This end piece of a servo motor bolts to the customer's machine and carries the front bearing; 3,000 are needed a year. Measured rearward from the mounting face, it needs a 130 j6 pilot standing 3 mm forward, four 12 mm holes on a 165 mm circle on the diagonals, a 72 mm bore 8 mm deep from the pilot's front for an optional shaft seal, and a seat for a 30 x 72 x 19 bearing from 10 to 29 mm, whose outer ring is clamped from behind by a plate with four M4 screws on an 86 mm circle, on the axes. The housing meets it at 14 mm with a 133 mm bore 11 mm deep and eight M5 threads at (±65, ±42) and (±42, ±65), the winding begins at 34 mm, the joint must keep dust out, and the loads are 1.25 kN radial and 750 N axial at the bearing and 61 N m about the axis.

The bearing load has to reach four corner bolts, so the flange is a 142 mm square with ears 12 mm thick, and four ribs run from the bearing hub along the diagonals. Between them the front is recessed, down to a web of about 3.5 mm.

Sections as thick as the ears would trap pores in pressure die casting, so the bell is gravity die-cast in A356. Pilot, seal bore, bearing seat and spigot are then turned.

A lip of 64 mm bore, 5 mm thick, separates the seal from the bearing and stops its outer ring. The hub ends at 28.85 mm, so the ring stands 0.15 mm proud and the plate clamps it.

The housing screws enter from the front. Notches beside the ears sink their 5 mm heads to a floor at 7.5 mm, which keeps them 2.5 mm behind the mounting face. The 9.5 mm spigot centres the housing and carries an O-ring.

The part in CadQuery (millimetres):

```python
"""Front bell."""

from math import cos, radians, sin, tan
import cadquery as cq

FLANGE, EAR_CHAMFER, EAR_BLEND, EAR_T = 142, 7, 4, 12
BOLT_CIRCLE, BOLT_HOLE = 165, 12
PILOT_D, PILOT_BORE, PILOT_H = 130, 119, 3
HUB_D, SHOULDER_D, SHOULDER_AT = 81, 95, 4.5
SEAL_BORE, SEAL_FLOOR, LIP_BORE = 72, 5, 64
RIB_W, RIB_TOP = 13, -2
PAD_D, PAD_AT, PAD_OFFSET = 7, 55.5, 9.5                # ejector pads beside the ribs
SCREW_X, SCREW_Y = 65, 42                               # bell screws, in the housing's ribs
NOTCH_R, NOTCH_FLOOR = 6.5, 7.5
RECESS_FLOOR, RECESS_FOOT, WEB_T = 20, 54, 3.5
STOCK = 1.2
HOUSING_AT = 14
HALF, RELIEF, RIB_CORNER, RELIEF_CORNER = 70, 47.5, 5, 6
SPIGOT_BORE = 133
SPIGOT_L, SPIGOT_PLAY = 9.5, 0.07
ORING_GROOVE_W = 2.65
ORING_GROOVE_DEPTH = 1.5
SPIGOT_GROOVE_AT = 3.5
M4_DEPTH = 10.5
FRONT_BEARING, FRONT_BEARING_AT = (30, 72, 19), 10
FRONT_SEAT = FRONT_BEARING[1] - 0.01                    # K7
RETAINER_SCREW_R = 43
RETAINER_NIP, RETAINER_BOSS = 0.15, 9.5                 # the outer ring stands proud of the hub, so the retainer clamps it with about 5 kN
HUB_END = FRONT_BEARING_AT + FRONT_BEARING[2] - RETAINER_NIP
TAP_DRILL = {2.5: 2.05, 3: 2.5, 4: 3.3, 5: 4.2, 10: 8.5}
PITCH = {2.5: 0.45, 3: 0.5, 4: 0.7, 5: 0.8, 10: 1.5}


def polar(r, angle):
    return r * cos(radians(angle)), r * sin(radians(angle))


def turned(point, angle):
    """The point (x, y, ...) turned about z."""
    c, s = polar(1, angle)
    return (point[0] * c - point[1] * s, point[0] * s + point[1] * c, *point[2:])


def four(x, y):
    return [(x, y), (-x, y), (-x, -y), (x, -y)]


def lean(depth, draft):
    return depth * tan(radians(draft))


def symmetric(quarter):
    """A whole outline from its corners in the first quadrant."""
    half = [*quarter, *((-p[0], *p[1:]) for p in reversed(quarter))]
    return [*half, *((p[0], -p[1], *p[2:]) for p in reversed(half))]


def outline(corners):
    """A sketch through corners (x, y) or (x, y, radius)."""
    points = [c[:2] for c in corners]
    sketch = cq.Sketch().polygon([*points, points[0]])
    for x, y, radius in [c for c in corners if len(c) > 2]:
        sketch = sketch.reset().vertices(cq.selectors.NearestToPointSelector((x, y, 0))).fillet(radius)
    return sketch.reset()


def prism(corners, z, height, draft):
    """A drafted prism on an outline at z, narrowing away from it."""
    return cq.Workplane("XY", origin=(0, 0, z)).placeSketch(outline(corners)).extrude(height, taper=draft)


def section(*corners):
    """A half section (radius, z), revolved about z."""
    return cq.Workplane("XZ").placeSketch(outline(corners)).revolve(360, (0, 0, 0), (0, 1, 0))


def placed(shape, points, z):
    """Copies of a shape at points of the plane at z."""
    return cq.Workplane("XY", origin=(0, 0, z)).pushPoints(points).eachpoint(lambda loc: shape.moved(loc), True)


def drill_depth(d, thread_l):
    return thread_l + 3 * PITCH[d]


def tapped(d, thread_l):
    """The room of a blind tapped hole, from z = 0 downward."""
    core, deep = TAP_DRILL[d] / 2, drill_depth(d, thread_l)
    return section((0, 0), (d / 2, 0), (d / 2, -thread_l), (core, -thread_l), (core, -deep), (0, -deep - lean(core, 20)))


FRONT_SCREWS = four(SCREW_X, SCREW_Y) + four(SCREW_Y, SCREW_X)
DIAGONALS = [45 + 90 * k for k in range(4)]
BOLTS = [polar(BOLT_CIRCLE / 2, angle) for angle in DIAGONALS]
RETAINER_SCREWS = [polar(RETAINER_SCREW_R, angle - 45) for angle in DIAGONALS]
SPIGOT_R = (SPIGOT_BORE - SPIGOT_PLAY) / 2
GROOVE_R = SPIGOT_BORE / 2 - ORING_GROOVE_DEPTH
CROSS = [(HALF, RELIEF, RIB_CORNER), (RELIEF, RELIEF, RELIEF_CORNER), (RELIEF, HALF, RIB_CORNER)]
FLANGE_OUTLINE = symmetric([(FLANGE / 2, FLANGE / 2 - EAR_CHAMFER, EAR_BLEND), (FLANGE / 2 - EAR_CHAMFER, FLANGE / 2, EAR_BLEND)])


def spigot(face, way, length, groove_at, r, groove_r):
    """Corners of a turned spigot, from its shoulder at z = face to its tip, with O-ring groove and lead-in."""
    steps = [(r, 0), (r, groove_at), (groove_r, groove_at), (groove_r, groove_at + ORING_GROOVE_W), (r, groove_at + ORING_GROOVE_W), (r, length - 0.6), (r - 0.6, length)]
    return [(radius, face + way * z) for radius, z in steps]


def front_casting():
    """The front bell as it leaves the die. It parts at the back of the ears; z is the distance behind the mounting face."""
    front, back, tip = -PILOT_H - STOCK, RECESS_FLOOR + WEB_T, HOUSING_AT + SPIGOT_L + STOCK
    seat_r, rib_h = FRONT_BEARING[1] / 2 - STOCK, RECESS_FLOOR + 1 - RIB_TOP
    bell = prism(FLANGE_OUTLINE, EAR_T, -EAR_T - STOCK, 1.4)
    bell = bell.union(prism(symmetric(CROSS), EAR_T, HOUSING_AT - EAR_T + STOCK, 3))
    # pilot, spigot and bearing hub
    bell = bell.union(section(
        (0, front), (PILOT_D / 2 + STOCK - 0.1, front), (PILOT_D / 2 + STOCK + 0.1, -STOCK, 0.8), (HALF - 2, -STOCK), (HALF - 1, HOUSING_AT + STOCK),
        (SPIGOT_R + STOCK + 0.2, HOUSING_AT + STOCK, 0.8), (SPIGOT_R + STOCK - 0.2, tip), (PILOT_BORE / 2 + 3, tip), (PILOT_BORE / 2 + 2, back), (0, back)))
    bell = bell.union(section((0, back), (HUB_D / 2 + 0.55, back), (HUB_D / 2 + 0.15, HUB_END + STOCK), (0, HUB_END + STOCK)))
    bell = bell.cut(section(
        (0, front), (SEAL_BORE / 2 - STOCK + 0.2, front), (SEAL_BORE / 2 - STOCK - 0.3, SEAL_FLOOR - STOCK, 1), (LIP_BORE / 2 - STOCK + 0.1, SEAL_FLOOR - STOCK),
        (LIP_BORE / 2 - STOCK - 0.1, (SEAL_FLOOR + FRONT_BEARING_AT) / 2), (LIP_BORE / 2 - STOCK + 0.1, FRONT_BEARING_AT + STOCK),
        (seat_r - 0.5, FRONT_BEARING_AT + STOCK, 1), (seat_r + 0.35, HUB_END + STOCK), (0, HUB_END + STOCK)))
    # the recess between hub and pilot, its ribs and their ejector pads
    bell = bell.cut(section(
        (HUB_D / 2, front), (HUB_D / 2 + 0.5, SHOULDER_AT, 1), (SHOULDER_D / 2, SHOULDER_AT, 1), (RECESS_FOOT, RECESS_FLOOR, 1.5), (PILOT_BORE / 2 - 0.9, RECESS_FLOOR, 1.5),
        (PILOT_BORE / 2 - 0.55, EAR_T), (PILOT_BORE / 2 - 0.3, SHOULDER_AT), (PILOT_BORE / 2 - 0.1, RIB_TOP + 0.5), (PILOT_BORE / 2, front)))
    grow = lean(rib_h, 2)
    flank = [(HUB_D / 2 - 2, RIB_W / 2 + grow), (PAD_AT - PAD_D / 2 - grow, RIB_W / 2 + grow, 1), (PAD_AT - PAD_D / 2 - grow, PAD_OFFSET + PAD_D / 2 + grow, PAD_D / 2 + grow),
             (PILOT_BORE / 2 + 2, PAD_OFFSET + PAD_D / 2 + grow)]
    rib = [*((x, -y, *r) for x, y, *r in flank), *reversed(flank)]
    for angle in DIAGONALS:
        bell = bell.union(prism([turned(c, angle) for c in rib], RECESS_FLOOR + 1, -rib_h, 2))
    pads = [turned((PAD_AT + 0.3, side * PAD_OFFSET), angle) for angle in DIAGONALS for side in (1, -1)]
    bell = bell.cut(placed(cq.Solid.makeCone(PAD_D / 2 - 0.8, PAD_D / 2 - 1.2, 0.3), pads, RIB_TOP))
    # the shoulder is hollow from behind
    bell = bell.cut(section(
        (HUB_D / 2 + 1.1, SHOULDER_AT + WEB_T, 1), (SHOULDER_D / 2 - 2.6, SHOULDER_AT + WEB_T, 1), (RECESS_FOOT - 2.4, back), (HUB_D / 2 + 0.55, back)))
    # bosses for the retainer's screws, between the ribs
    boss_h = HUB_END + STOCK - SHOULDER_AT - WEB_T + 0.3
    boss = cq.Solid.makeCone(RETAINER_BOSS / 2 + lean(boss_h, 2), RETAINER_BOSS / 2, boss_h)
    bell = bell.union(placed(boss, RETAINER_SCREWS, HUB_END + STOCK - boss_h))
    # notches for the screw heads, one on each side of every ear
    notch = NOTCH_R + 0.3
    dx, dy = polar(notch / sin(radians(30)), 165)
    corner = (SCREW_X + dx, SCREW_Y + dy)
    flanks = [(corner[0] + x, corner[1] + y) for x, y in (polar(34, -45), polar(34, 15))]
    one = [(*corner, notch), *flanks]
    for corners in (one, [(y, x, *r) for x, y, *r in reversed(one)]):
        for k in range(4):
            bell = bell.cut(prism([turned(c, 90 * k) for c in corners], -STOCK, NOTCH_FLOOR + STOCK, 3))
    return bell.cut(placed(cq.Solid.makeCone(BOLT_HOLE / 2 - 1, BOLT_HOLE / 2 - 1.6, EAR_T + STOCK), BOLTS, -STOCK))


seat_r, tip = FRONT_SEAT / 2, HOUSING_AT + SPIGOT_L
bell = front_casting()
# mounting face, pilot and the seat for an optional shaft seal
bell = bell.cut(section(
    (0, -10), (FLANGE, -10), (FLANGE, 0), (PILOT_D / 2, 0), (PILOT_D / 2, 0.5 - PILOT_H), (PILOT_D / 2 - 0.5, -PILOT_H),
    (SEAL_BORE / 2 + 0.5, -PILOT_H), (SEAL_BORE / 2, 0.5 - PILOT_H), (SEAL_BORE / 2, SEAL_FLOOR), (0, SEAL_FLOOR)))
# lip and bearing seat
bell = bell.cut(section(
    (0, 0), (LIP_BORE / 2, 0), (LIP_BORE / 2, FRONT_BEARING_AT), (seat_r, FRONT_BEARING_AT), (seat_r, HUB_END - 0.5), (seat_r + 0.5, HUB_END),
    (RECESS_FOOT, HUB_END), (RECESS_FOOT, HUB_END + 5), (0, HUB_END + 5)))
bell = bell.cut(placed(tapped(4, M4_DEPTH).val(), RETAINER_SCREWS, HUB_END))
# joint face and spigot
bell = bell.cut(section(
    (FLANGE, HOUSING_AT), *spigot(HOUSING_AT, 1, SPIGOT_L, SPIGOT_GROOVE_AT, SPIGOT_R, GROOVE_R),
    (PILOT_BORE / 2, tip), (PILOT_BORE / 2, tip + 5), (FLANGE, tip + 5)))
bell = bell.cut(cq.Workplane("XY").pushPoints(BOLTS).circle(BOLT_HOLE / 2).extrude(50, both=True))
bell = bell.cut(cq.Workplane("XY").pushPoints(FRONT_SCREWS).circle(5.5 / 2).extrude(50, both=True))

result = bell
```
